Each battery pack needs its ratings, warnings and recycling marks on top, readable when the pack is replaced after three to five years. The surface is a dark grey PC-ABS cover with a flat recess for this part, 76 x 48 mm, 0.3 mm deep, with corners of 1 mm radius. The pack slides in and out of a metal bay, so nothing may stand above the cover's surface where it could catch. Indoor use, 0 to 40 °C. One a pack, 40,000 a year.

The recess settles most of this. I use self-adhesive white PET film, which takes print and does not tear like paper when it is rubbed. At 0.2 mm thick it lies 0.1 mm below the cover's surface, so its edge cannot catch in the bay.

The outline is 74 x 46 mm, 1 mm clear of the recess all round. A label put on by hand can be that far out and still lie flat on the bottom. The corners have a 1 mm radius, since sharp ones lift first. A steel-rule die cuts it from the printed web.

The model, in CadQuery:

```python
"""Top label."""

import cadquery as cq

LABEL_T, LABEL_R = 0.2, 1
TOP_LABEL = (74, 46)


def sheet(length, width, thickness):
    return (
        cq.Workplane("XY")
        .rect(length, width)
        .extrude(thickness)
        .edges("|Z")
        .fillet(LABEL_R)
    )


result = sheet(*TOP_LABEL, LABEL_T)
```
